Fixed post inside a telescopic lifting column. z = 0 is the base plate, to which it is held by four M8 screws on 96 × 76 mm.

The outer column slides over it; its inner faces lie at x = ±81 and y = ±52, with corners slanted off by 20 mm. Between the two run acetal pads, each in a screwed adjuster M14 × 1, 8 mm long, that needs about 6 mm of gap. They sit at z = 340 and 535, on the x sides at y = 0 and on the y sides at x = ±46.

Inside stands an actuator 52 mm across, on a foot 84 × 56 mm. Its lead coils round it, 71 mm across. The table's underside comes down to z = 573.

The table tips the post with 230 N m about y, and one pad on an x side takes up to 1.4 kN. We make 100 a year.

The section stays the same over the whole length, so it is extruded, sawn to 560 mm and drilled. That stops 13 mm under the lowered table and 12 mm above the upper pads.

Outside it measures 150 × 92 mm, which leaves 6 mm for pads and adjusters. Corners cut by 16 mm clear the outer column's slants.

Walls are 4 mm, except for four thick strips on the long sides, 16 mm deep. They hold the M8 threads at the foot and give the y adjusters a long thread. The strips stop at x = ±34. Carried right across, they would leave 60 mm inside, too little for the 71 mm coil.

The short walls are loaded hardest: 1.4 kN in the middle of a 56 mm span, beside a 14 mm hole, gives about 90 MPa. Each M8 screw at the foot takes 230 / (2 × 0.096) = 1.2 kN. The post is anodised.

CAD program (build123d, mm):

```python
"""Inner column."""

from collections import defaultdict, namedtuple
from build123d import *

REAMER_LEAD = 0.5
SOCKET_THREAD = 10
POST, POST_WALL, POST_L, POST_CHAMFER, POST_PORTS = (150, 92), 4, 560, 16, (96, 76)  # the inner profile
PAD_SPREAD = 46
PAD_LEVELS = (340, 535)
ADJUSTER_THREAD = 14
UP = (0, 0, 1)
ON = (Align.CENTER, Align.CENTER, Align.MIN)
PITCH = {2: 0.4, 3: 0.5, 4: 0.7, 5: 0.8, 6: 1, 8: 1.25, 12: 1.75, SOCKET_THREAD: 0.75, ADJUSTER_THREAD: 1}  # ISO metric coarse, but for sockets and adjusters
Bore = namedtuple("Bore", "at along d depth thread sink reamed", defaults=(0, 0, False))


def grid(across, at=(0, 0)):
    return [(at[0] + i * across[0] / 2, at[1] + j * across[1] / 2) for i in (-1, 1) for j in (-1, 1)]


def tapped(at, along, d, thread):
    """A blind thread, drilled three pitches deeper."""
    return Bore(at, along, d, thread + 3 * PITCH[d], thread)


def cut_holes(holes):
    """Cuts plain, countersunk, reamed and tapped holes into the piece that is being built."""
    alike = defaultdict(list)
    for hole in holes:
        alike[hole[2:]].append(Plane(hole.at, z_dir=hole.along))
    for (d, depth, thread, sink, reamed), planes in alike.items():
        with Locations(*planes):
            Cylinder(d / 2, thread or depth, align=ON, mode=Mode.SUBTRACT)
            if 0 < thread < depth:
                Cylinder((d - PITCH[d]) / 2, depth, align=ON, mode=Mode.SUBTRACT)
            if reamed:  # the drill goes ahead of the reamer
                r, end = round(d - 0.2, 1) / 2, depth + REAMER_LEAD
                add(turned([(0, 0), (r, 0), (r, end), (0, end + 0.6 * r)]), mode=Mode.SUBTRACT)
            if sink:
                Cone(sink / 2, d / 2, (sink - d) / 2, align=ON, mode=Mode.SUBTRACT)


def outline(corners, plane=Plane.XY):
    """A face from its corners (u, v); a third number rounds that corner, or chamfers it if it is negative."""
    with BuildSketch() as face:
        with BuildLine():
            Polyline(*[c[:2] for c in corners], close=True)
        make_face()
        for u, v, size in (c for c in corners if len(c) > 2 and c[2]):
            corner = face.vertices().sort_by_distance((u, v, 0))[0]
            fillet(corner, size) if size > 0 else chamfer(corner, -size)
    return plane * face.sketch


def turned(corners, holes=()):
    """A body turned about Z from its half section (r, z), with its holes."""
    with BuildPart() as body:
        revolve(outline(corners, Plane.XZ), Axis.Z)
        cut_holes(holes)
    return body.part


def plate(face, t, holes=()):
    with BuildPart() as flat:
        extrude(face, t, dir=UP)
        cut_holes(holes)
    return flat.part


def quartered(quarter):
    """A doubly symmetric outline from its corners in the first quadrant."""
    half = quarter + [(-x, y) for x, y in reversed(quarter)]
    return half + [(-x, -y) for x, y in half]


def post_outlines():
    x, y, c, port = POST[0] / 2, POST[1] / 2, POST_CHAMFER, POST_PORTS[0] / 2
    inner = [(x - POST_WALL, y - c - 2), (port + 7, y - c), (port - 11, y - c), (port - 14, y - POST_WALL)]
    return quartered([(x, y - c), (x - c, y)]), quartered(inner)


def pad_seats():
    sides = [((side * POST[0] / 2, 0), (side, 0, 0)) for side in (-1, 1)] + [((x, side * POST[1] / 2), (0, side, 0)) for side in (-1, 1) for x in (-PAD_SPREAD, PAD_SPREAD)]
    return [Plane((*at, z), z_dir=way) for z in PAD_LEVELS for at, way in sides]


def adjuster_holes():
    """Right through the wall, which is thick on the long sides."""
    return [Bore(tuple(p.origin), tuple(-p.z_dir), ADJUSTER_THREAD, wall, wall) for p in pad_seats() for wall in [POST_CHAMFER if p.z_dir.Y else POST_WALL]]


def post_holes():
    return [tapped((x, y, 0), UP, 8, 22) for x, y in grid(POST_PORTS)] + adjuster_holes()


outlines = post_outlines()
length = POST_L
holes = post_holes()

result = plate(outline(outlines[0]) - outline(outlines[1]), length, holes)
```
